Unused voltage taps on a cast resin coil are live brass threads, and each needs a cover that a fitter can take out and put back with his fingers, once the transformer is switched off and earthed. The tap is M8, 18 mm deep, in a brass face 16 mm across that stands 0.5 mm proud of a flat resin boss 26 mm across. The next taps are 42 mm above and below, and a second column is 45 mm to the side, 21 mm higher or lower. A copper link 19 mm wide may lie across neighbouring taps. The surface can reach about 130 °C and the cover must not feed a fire. Twelve a transformer make 3,600 a year.

At 3,600 a year a small injection mould pays, and it can form the thread, the dome and the grip in one shot. PBT with 30 % glass stays stiff at 130 °C, and the V0 grade puts itself out.

The dome is 24 mm across and 12 high, so it covers the brass and its rim rests on the resin boss. Its M8 stem is 16 mm long and can't bottom in the 18 mm thread.

A solid 8 mm stem under a thin dome would sink and cool slowly. A tapered core, 4 mm thick at the stem's open end, hollows it, so the dome's wall is about 2 mm, and the stem's is 2 mm at the thread's crests and 1.2 mm at its roots. The dome's outside has 1° of draft.

Twelve shallow flutes in the rounded shoulder, 0.6 mm deep, give the fingers a hold; there is no slot or hexagon that would invite a tool and a stripped thread.

The model, in build123d:

```python
"""Tap cap. A hollow dome whose M8 stem screws into an idle tap."""

from math import radians, tan
from build123d import *

MOUTH = 0.3
DRAFT = 1
CAP_D, CAP_H, CAP_R = 24, 12, 9
FLUTES, FLUTE_R, FLUTE_DEPTH, FLUTE_LEAN = 12, 1.5, 0.6, 30
CAP_WALL, CAP_STEM, CAP_RUN_OUT, CAP_CORE = 2, 16, 1, 4
ON_FLOOR = (Align.CENTER, Align.CENTER, Align.MIN)


def cap_dome():
    with BuildPart() as dome:
        Cone(CAP_D / 2, CAP_D / 2 - CAP_H * tan(radians(DRAFT)), CAP_H, align=ON_FLOOR)
        fillet(dome.edges().sort_by(Axis.Z)[-1], CAP_R)
    return dome.part


def cap_flutes():
    """The room of the finger flutes in the dome's shoulder."""
    shoulder = Pos(CAP_D / 2 - CAP_R, 0, CAP_H - CAP_R) * Rot(0, -FLUTE_LEAN, 0) * Pos(CAP_R + FLUTE_R - FLUTE_DEPTH, 0)
    with BuildPart() as flutes:
        with PolarLocations(0, FLUTES, start_angle=180 / FLUTES), Locations(shoulder):
            Cylinder(FLUTE_R, CAP_R)
    return flutes.part


slope, stem, roof = tan(radians(DRAFT)), 8 / 2, CAP_H - CAP_WALL
dome, flutes = cap_dome(), cap_flutes()
with BuildPart() as cap:
    add(dome)
    offset(amount=-CAP_WALL, openings=cap.faces().sort_by(Axis.Z)[0])
    with BuildSketch(Plane.XZ):
        Polygon((0, -CAP_STEM), (stem - MOUTH, -CAP_STEM), (stem, MOUTH - CAP_STEM), (stem, CAP_RUN_OUT),
                (stem + roof * slope, CAP_RUN_OUT + roof), (0, CAP_RUN_OUT + roof), align=None)
    revolve(axis=Axis.Z)
    with BuildSketch(Plane.XY.offset(-CAP_STEM)):
        Circle(CAP_CORE / 2)
    extrude(amount=CAP_STEM + roof, taper=DRAFT / 2, mode=Mode.SUBTRACT)
    fillet(cap.edges().filter_by(Plane.XY).filter_by_position(Axis.Z, roof - 1, roof + 0.5), CAP_WALL / 2)
    add(flutes, mode=Mode.SUBTRACT)

result = cap.part
```
